- Catches metal vapour from the arc in a vacuum switch before it coats the ceramic wall.
- Datum: the mid-plane of a rib in the ceramic's 51 mm bore. The rib has a 47 mm bore and is 9 mm wide at its foot. Its flanks stand at 80° to the axis, both aimed at the axis point in the datum plane.
- The rib is the only support. The shield must touch no metal, so that it floats at about half the voltage.
- Two 32 mm contacts open to a 6 mm gap centred on the datum; keep 5 mm clear of them.
- A moving metal hood comes to 18.3 mm from the datum on one side when the switch is closed.
- 60 kV impulse. Furnace at 820 °C; the ceramic expands about 8 µm/m·K, and the grip must return on cooling.
- Quantity: 20,000 a year.

The shield has to pass a 47 mm rib and then hold on to it. It starts as a sawn length of 304L tube, 46 mm outside with a 0.8 mm wall, which slips through with 1 mm of play. Inside the ceramic, a bead is rolled out on each side of the rib to about 50 mm. The beads bear on the two flanks.

Steel outgrows the ceramic by about 0.2 mm in radius in the furnace. Because the flanks aim at one point, the beads slide outward along them and come back tight.

The finished shield is 30 mm long and reaches 12 mm past the open gap at each end. Both rims are curled inward to a 2 mm radius through 270°, which tucks the cut edge away from the field. The curls stay 5.3 mm from the contacts.

CAD program (CadQuery, mm):

```python
"""Vapour shield. A bead grips each flank of the insulator's rib; both rims are curled in, so that no cut edge stands in the field."""

from math import cos, radians, sin, tan
import cadquery as cq

RIB_FLANK = 80
SHIELD_T = 0.8
SHIELD_D, SHIELD_L, CURL_R, CURL_ANGLE, BEAD_R = 46, 30, 2, 270, 1.6  # vapour shield


def polar(centre, radius, angle):
    """Point on a circle of the profile."""
    return (
        centre[0] + radius * cos(radians(angle)),
        centre[1] + radius * sin(radians(angle)),
    )


wall_r = SHIELD_D / 2
waist = wall_r / tan(radians(RIB_FLANK)) - SHIELD_T * tan(radians(RIB_FLANK / 2))

# arc centres, from the waist to the rim
lower = (wall_r + SHIELD_T, waist)
bead = polar(lower, SHIELD_T + BEAD_R, 180 - RIB_FLANK)
upper = (lower[0], 2 * bead[1] - waist)
curl = (wall_r - CURL_R, SHIELD_L / 2 - CURL_R)

inner_r = wall_r - SHIELD_T
neck_r = 2 * SHIELD_T
bend_end, bend_mid = 180 - RIB_FLANK, 180 - RIB_FLANK / 2

shield = (
    cq.Workplane("XZ")
    # outer face, upwards
    .moveTo(wall_r, 0)
    .lineTo(wall_r, waist)
    .threePointArc(polar(lower, SHIELD_T, bend_mid), polar(lower, SHIELD_T, bend_end))
    .threePointArc(polar(bead, BEAD_R, 0), polar(bead, BEAD_R, RIB_FLANK))
    .threePointArc(polar(upper, SHIELD_T, -bend_mid), (wall_r, upper[1]))
    .lineTo(wall_r, curl[1])
    .threePointArc(polar(curl, CURL_R, CURL_ANGLE / 2), polar(curl, CURL_R, CURL_ANGLE))
    # inner face, back down
    .lineTo(*polar(curl, CURL_R - SHIELD_T, CURL_ANGLE))
    .threePointArc(polar(curl, CURL_R - SHIELD_T, CURL_ANGLE / 2), (inner_r, curl[1]))
    .lineTo(inner_r, upper[1])
    .threePointArc(polar(upper, neck_r, -bend_mid), polar(upper, neck_r, -bend_end))
    .threePointArc(
        polar(bead, BEAD_R - SHIELD_T, 0), polar(bead, BEAD_R - SHIELD_T, -RIB_FLANK)
    )
    .threePointArc(polar(lower, neck_r, bend_mid), (inner_r, waist))
    .lineTo(inner_r, 0)
    .close()
    .revolve(360, (0, 0, 0), (0, 1, 0))
    .mirror("XY", union=True)
)

result = shield
```
